Needed: 100 a year, for the belt drives of a small tracked robot. The part closes the outer end of a belt pinion, clamps it endwise and keeps the belt from walking off.

Measured from the pinion's outer end face, outward positive:
- The pinion has a 10 mm bore, free for 6.4 mm inward, and is 27.8 mm over its teeth.
- An M3 thread on the axis starts at −6.4. Its button-head screw has a head 5.7 mm wide and 1.65 mm high.
- The belt's outer edge runs at −0.3 and its back at radius 14.9.
- A fixed plate's edge stands 16.8 mm from the axis, and 15.8 mm when the belt is at its slackest setting.
- A flipper sweeps past at +6.1.

Torque passes through other parts; this one sees only the screw's clamping force and light side rubbing from the belt, in dust.

Two radii fix the rim. It must stand above the belt's back at 14.9 mm and stay inside the plate's edge at 15.8 mm. At 31 mm diameter it stands 0.6 mm above the belt's back and has 0.3 mm of clearance at the worst belt setting. The 0.4 mm chamfer on its inner edge takes most of that height: the flat face ends at 15.5 − 0.4 = 15.1 mm, 0.2 mm above the belt's back. The belt's edge still bears on the flat over its whole height.

A 9.96 mm plug, 3 mm long, centres the cap in the pinion's bore, so the rim runs true without relying on the screw's 3.4 mm hole. The plug uses less than half of the free bore.

The rim is 2.4 mm thick. A shallow dish sinks the screw head by 0.6 mm; the head then ends at 1.8 + 1.65 = 3.45 mm, which leaves 2.65 mm to the passing flipper.

With no torque to carry, 6061 is enough. Every surface is round about one axis, so the cap is turned from bar and then dished.

CAD program (CadQuery, mm):

```python
"""Pinion cap."""

import cadquery as cq

FIT = 0.04
LEAD_IN = 0.4
CLEARANCE = {2.5: 2.9, 3: 3.4, 4: 4.5, 5: 5.5}
PINION_RIM = 31
PINION_PILOT = 10
CAP_T = 2.4
CAP_DISH = 0.6

pilot_r = (PINION_PILOT - FIT) / 2
rim_r = PINION_RIM / 2
dish_r = 23 / 2

# Half section, with the square outer corners chamfered
cap = (
    cq.Workplane("XZ")
    .polyline([
        (0, -3),
        (pilot_r - LEAD_IN, -3),
        (pilot_r, -3 + LEAD_IN),
        (pilot_r, 0),
        (rim_r - LEAD_IN, 0),
        (rim_r, LEAD_IN),
        (rim_r, CAP_T - LEAD_IN),
        (rim_r - LEAD_IN, CAP_T),
        (dish_r, CAP_T),
        (dish_r - CAP_DISH, CAP_T - CAP_DISH),
        (0, CAP_T - CAP_DISH),
    ])
    .close()
    .revolve(360, (0, 0), (0, 1))
    .faces("<Z")
    .workplane(origin=(0, 0, -3))
    .hole(CLEARANCE[3])
)

result = cap
```
